- The "go" key of a children's toy, pressed by a small finger anywhere on its top.
- Datum: the lower face of the guide sleeve in the toy's top shell, z up.
- The sleeve's round hole is 10.6 mm across and runs 4.0 mm up to the outer skin. The key goes in from below and must not come out through it.
- Below sits a silicone dome with a flat top 4.6 mm across, at z = −1.3 when free. The key should hold it pressed by 0.2 mm at rest, so that nothing rattles.
- The contact closes 0.6 mm further down, also when the key is pressed at its edge.
- Other keys' flanges start at 12.8 mm diameter around it.
- It should stand 0.5 to 1.2 mm out of the skin.
- 100,000 a year, indoor use.

A hollow ABS cap, injection moulded, does all of this in one piece. The body is 10.2 mm across, which leaves 0.2 mm a side in the hole, and its top stands 0.9 mm proud with a 0.5 mm edge radius.

A flange 11.8 mm across keeps the key in and stays 0.5 mm clear of its neighbours. It is also the pivot: pressed at one edge, the key rocks on the other side of the flange. The middle must sink 0.6 mm at a lever of 5.9 mm, which is 5.8 degrees. The play in the sleeve allows about 6.7, so at nominal sizes the contact closes before the key binds. That margin is only 0.06 mm of play, so both moulds must hold their sizes closely.

A central stem, about 3 mm thick, ends at z = −1.5 and so presses the dome by the 0.2 mm asked. The wall is 1.2 mm and the roof 1.5, which keeps most of the cap thin. But the stem is solid, and at 3.1 mm where it meets the roof it is twice as thick as the roof, so as drawn the top will show a sink mark in its middle. Before the mould is made, the stem must get a 1.4 mm core hole from below, up to the roof's underside at z = 3.4. That leaves about 0.8 mm of wall round the hole, little more than half the roof, and the stem's end still presses the dome as a ring.

The model, in build123d:

```python
"""Centre key."""

from build123d import *

TOP = 60
CENTRE_D = 10.6
KEY_PLAY, KEY_EDGE, KEY_PROUD = 0.2, 0.5, 0.9
KEY_WALL = 1.2
KEY_ROOF = 1.5
KEY_FLANGE = 0.6
KEY_STEM = 3
DECK = 56
BOARD_Z = 50.5
DOME_H = 4.2
DOME_PRELOAD = 0.2


def discs(d, *spots):
    with BuildSketch() as s:
        with Locations(*(spots or [(0, 0)])):
            Circle(d / 2)
    return s.sketch


def prism(sketch, start, end, draft=0.0, plane=Plane.XY):
    """The sketch extruded from one height to another, narrowing on the way by the draft angle."""
    solids = [Solid.extrude(f, (0, 0, abs(end - start))) for f in sketch.faces()]
    if draft:
        solids = [s.draft([f for f in s.faces() if abs(f.normal_at().Z) < 0.5], Plane.XY, draft) for s in solids]
    return [plane.location * Pos(0, 0, start) * (s if end > start else s.mirror(Plane.XY)) for s in solids]


def boss(*sizes, **more):
    add(prism(*sizes, **more))


def pocket(*sizes, **more):
    add(prism(*sizes, **more), mode=Mode.SUBTRACT)


KEY_TOP, KEY_FOOT = TOP + KEY_PROUD - DECK, BOARD_Z + DOME_H - DOME_PRELOAD - DECK


def key_underside(flange, room, stem_at, roof):
    """Flange, hollow and stem of a key"""
    boss(flange, 0, -1)
    pocket(room, -1, roof, 1)
    boss(discs(KEY_STEM + 0.1, stem_at), roof, KEY_FOOT, 1)


d = CENTRE_D - 2 * KEY_PLAY
with BuildPart() as p:
    boss(discs(d), 0, KEY_TOP, 0.6)
    fillet(p.faces().sort_by(Axis.Z)[-1].edges(), KEY_EDGE)
    key_underside(discs(CENTRE_D + 2 * KEY_FLANGE), discs(d - 2 * KEY_WALL), (0, 0), KEY_TOP - KEY_ROOF)

result = p.part
```
